To let a sensor at the rear of an actuator read the slow output, this part carries the output's angle back through a hollow rotor turning at up to 6,000 rpm. With the rear end of the output's centre screw as datum, the screw offers a 2.5 mm hole 6.8 deep; the rotor's bore is 3.5; a 3 x 6 x 2.5 ball bearing in the rotor sits from 18.7 to 21.2; and a magnet holder with a 3 mm pilot and an M2.5 thread seats at 23.4, with 4.9 of depth behind. The load is only bearing drag, but the bearing's inner ring must turn with the part, no grease may creep past towards the sensors, and the part must slide out forwards by hand at service; 800 a year.

A magnet sits on the end, so I choose austenitic stainless 303, turned from both ends, grooved, threaded and ground.

The front spigot is 2.52 mm by 6 long, pressed into the 2.5 hole. It goes in oiled, with the shaft held in a collet just behind the spigot: pushed from the rear end, the 1.85 mm thread relief would yield. The body is 2.98 mm. It slides in the bearing and clears the rotor's bore by 0.26 mm a side.

A press fit in the bearing would stop the shaft coming out. A groove 0.8 wide and 2.05 across therefore sits at the bearing's middle and takes an O-ring of 0.6 mm cord. Squeezed into 0.475 mm, it turns the inner ring and seals it, yet lets go when the shaft is pulled.

The rear shoulder sets the magnet holder's position. Behind it come a thread relief and M2.5, 4.7 mm in all, ending 0.2 short of the available depth. The whole shaft is 34.1 long.

The model, in build123d:

```python
"""Sensing shaft. Pressed into the centre screw. It slides in the rotor's small ball bearing, so that it can be drawn out forwards.

z runs to the rear from the spigot's front end, so the centre screw's rear end lies at z = 6.
The stations named _AT count from the actuator's output face, 15.8 ahead of the screw's rear end.
"""

from build123d import *

LEAD_IN, EDGE = 0.3, 0.2
CLOSE = 0.02
PRESS = 0.02
M25 = 2.5
HEAD_AT = 0.9
SCREW_L = 14.9
SENSE_D = 3
SENSE_SPIGOT_D = 2.5
SENSE_SPIGOT_L = 6
SENSE_GROOVE_D = 2.05
SENSE_GROOVE_W = 0.8
SENSE_THREAD_L, SENSE_NECK_D, SENSE_NECK_W = 4.7, 1.85, 1.1  # M2.5 for the magnet's hub
STATOR_L = 6
STATOR_AT = 29.6
BEARING_L = 3.5
STEADY_L = 2.5
STEADY_DEPTH = 7.3
SHAFT_AT = 17.2
SHAFT_L = 24.6
SHOULDER_L = 0.3
COLLAR_L = 0.4
MAGNET_L, SENSOR_GAP, SENSOR_H = 1.5, 0.6, 0.9
TRACK_GAP = 0.5
HUB_SLEEVE_L = 1
HUB_FLANGE_L = 0.5
PILL_HUB_L = 8
PILL_PILOT_L = 1.6
ENCODER_T = 0.8
BOARD_GAP = 3
REAR_BEARING_AT = STATOR_AT + STATOR_L + COLLAR_L + SHOULDER_L
STEADY_AT = SHAFT_AT + SHAFT_L - STEADY_DEPTH
HUB_AT = REAR_BEARING_AT + BEARING_L
TRACK_AT = HUB_AT + HUB_SLEEVE_L + HUB_FLANGE_L
ENCODER_AT = TRACK_AT + MAGNET_L + TRACK_GAP
DRIVE_AT = ENCODER_AT + ENCODER_T + BOARD_GAP
PILL_AT = DRIVE_AT - SENSOR_H - SENSOR_GAP - MAGNET_L
PILL_HUB_AT = PILL_AT + MAGNET_L - PILL_HUB_L
SENSE_AT = HEAD_AT + SCREW_L - SENSE_SPIGOT_L
SENSE_L = PILL_HUB_AT + PILL_PILOT_L + SENSE_THREAD_L - SENSE_AT
SENSE_GROOVE_AT = STEADY_AT + STEADY_L / 2


def section(points):
    """Half section of a turned shape, from (diameter, z) corners."""
    with BuildSketch(Plane.XZ, mode=Mode.PRIVATE) as half:
        Polygon(*[(d / 2, z) for d, z in points], align=None)
    return half.sketch


spigot, body, shoulder = SENSE_SPIGOT_D + PRESS, SENSE_D - CLOSE, SENSE_L - SENSE_THREAD_L
groove, neck = SENSE_GROOVE_AT - SENSE_GROOVE_W / 2 - SENSE_AT, shoulder + SENSE_NECK_W
with BuildPart() as shaft:
    revolve(section([(0, 0), (spigot - 2 * LEAD_IN, 0), (spigot, LEAD_IN), (spigot, SENSE_SPIGOT_L), (body, SENSE_SPIGOT_L),
                     (body, groove), (SENSE_GROOVE_D, groove), (SENSE_GROOVE_D, groove + SENSE_GROOVE_W), (body, groove + SENSE_GROOVE_W),
                     (body, shoulder - EDGE / 2), (body - EDGE, shoulder), (SENSE_NECK_D, shoulder), (SENSE_NECK_D, neck), (M25, neck),
                     (M25, SENSE_L - LEAD_IN), (M25 - 2 * LEAD_IN, SENSE_L), (0, SENSE_L)]), Axis.Z)

result = shaft.part
```
